- Job: carries the end edge of a vehicle's removable load floor and holds its screws.
- Datum: inner face of the vertical end plate, the vehicle's centre line, and the underside of the floor's foam seal.
- The end plate is 750 wide inside. Rails along both side walls take 30 mm at each end, leaving 690.
- Two upright bulkheads, 5 thick and 255 either side of centre, are notched 30.2 wide and 30 deep at the end plate for this part.
- Four closed M6 rivet nuts, 9 mm body and 13 mm head, sit 72 and 216 either side of centre, 16 from the end plate.
- Load: up to 1,000 N spread along the edge.
- Welded surroundings, painted afterwards; mud and hosing above.
- 100 a year.

The floor needs a flat ledge and the end plate a long seam to weld to, so an angle does both jobs. I take 30 x 30 x 3 stock in S235, which fills the bulkheads' notches, and saw it square to 690 to fit between the side rails.

One leg lies under the floor, the other against the plate. With 1,000 N spread over the length and acting 13 mm out from the upright leg, the 3 mm ledge sees about 13 MPa.

The four 9 mm holes lie 16 from the plate, near the middle of the ledge. Each 13 mm nut head then sits fully on flat metal, clear of the corner. The holes are drilled from the floor's jig after welding, because the seams would pull earlier holes out of line. They are plugged for painting.

CAD program (build123d, mm):

```python
"""End rail, drawn upside down: +Z points down in the vehicle. The floor's seal lies on z = 0, the end plate on y = 0, and x = 0 is the centre line."""

from build123d import *

HALF_W = 380
ARMOUR_T = 5
WALL_X = HALF_W - ARMOUR_T
END_Y = 672  # outer face of the lower end plates
BAY_Y = END_Y - ARMOUR_T
SECTION = 30
RAIL_T = 3
END_SCREW_Y = 651
SEAM_XS = (-216, -72, 72, 216)
RIVET_D = 9
UP = (Align.CENTER, Align.CENTER, Align.MIN)


def rod(d, z0, z1, points=((0, 0),), mode=Mode.ADD):
    """Cylinders along Z on the open part."""
    with Locations(*[(x, y, min(z0, z1)) for x, y in points]):
        Cylinder(d / 2, abs(z1 - z0), align=UP, mode=mode)


def bore(d, z0, z1, points=((0, 0),)):
    rod(d, z0, z1, points, Mode.SUBTRACT)


def angle_section():
    with BuildSketch(Plane.YZ) as section:
        Polygon((0, 0), (SECTION, 0), (SECTION, RAIL_T), (RAIL_T, RAIL_T), (RAIL_T, SECTION), (0, SECTION), align=None)
    return section.sketch


END_RAIL_RIVETS = [(x, BAY_Y - END_SCREW_Y) for x in SEAM_XS]

with BuildPart() as rail:
    extrude(angle_section(), amount=WALL_X - SECTION, both=True)
    bore(RIVET_D, 0, RAIL_T, END_RAIL_RIVETS)

result = rail.part
```
